This is the front handle of a hand plane, gripped in the palm and pressed down with 100 N, partly forwards. It stands on a flat seat in the iron body, inside a ring of 27 mm bore and 2.5 mm height. Taking heights from that seat, a boss 11.5 mm in diameter rises to 10.5 mm, and a 5.5 mm threaded rod stands on the same axis up to 48.7 mm. A nut 10.8 mm in diameter and 18 mm long takes the last 8 mm of the rod and must not stand proud under the palm. Users work in unheated, damp shops, often for hours. We need 20,000 a year.

Beech is warm to hold and turns cleanly, so the knob is turned from a dowel with the grain along its axis, bored, then stained and varnished against damp.

The nut needs 8 mm of rod, which puts its seat 40.7 mm above the foot. Its 11.1 mm counterbore is 18.3 mm deep, so the nut sits 0.3 mm under the flat top and the knob is 59 mm high.

The palm gets a ball of 37 mm. Below it the fingers close round a neck of about 19 mm, which still leaves 5.6 mm of wood round the 7.9 mm bore. The foot flares to 26.5 mm and fits the ring with 0.25 mm all round. The ring, not the boss, centres it: the recess over the boss is 12.7 mm wide and 1 mm deeper than the boss is high, so the foot always lands on its seat.

The model, in CadQuery:

```python
"""Knob, upright on Z. z = 0 is the plane's sole, so the foot and its seat are at z = 5.5."""

from math import cos, radians, sin
import cadquery as cq

KNOB_Z = 5.5
KNOB_BOSS_Z = 16
BORE_D = 7.9
NUT_BORE = 11.1
KNOB_RECESS = 12.7
BALL_D, BALL_Z, BALL_END, KNOB_TOP, NECK_R, KNOB_FLARE, KNOB_FOOT_D = 37, 47, 48, 64.5, 8.5, 30, 26.5
NUT_L = 18
KNOB_NUT_Z = KNOB_TOP - 0.3


def knob_line():
    """The knob's outline as r, z: from the rim of its flat top over ball, neck and flare to its foot."""
    r, foot = BALL_D / 2, KNOB_FOOT_D / 2
    end, slope = radians(BALL_END), radians(KNOB_FLARE)
    top = (r * r - (KNOB_TOP - BALL_Z) ** 2) ** 0.5
    ball = (r * cos(end), BALL_Z - r * sin(end))
    neck = ((r + NECK_R) * cos(end) - NECK_R * cos(slope),
            BALL_Z - (r + NECK_R) * sin(end) - NECK_R * sin(slope))
    flare_r = (foot - neck[0]) / (1 - cos(slope))
    flare = (foot, neck[1] - flare_r * sin(slope))
    return (
        cq.Workplane("XZ")
        .moveTo(top, KNOB_TOP)
        .threePointArc((r, BALL_Z), ball)
        .tangentArcPoint(neck, relative=False)
        .tangentArcPoint(flare, relative=False)
        .lineTo(foot, KNOB_Z)
    )


seat, recess = KNOB_NUT_Z - NUT_L, KNOB_BOSS_Z + 1
knob = (
    knob_line()
    .lineTo(KNOB_RECESS / 2, KNOB_Z)
    .lineTo(KNOB_RECESS / 2, recess)
    .lineTo(BORE_D / 2, recess)
    .lineTo(BORE_D / 2, seat)
    .lineTo(NUT_BORE / 2, seat)
    .lineTo(NUT_BORE / 2, KNOB_TOP)
    .close()
    .revolve(360, (0, 0, 0), (0, 1, 0))
)

result = knob
```
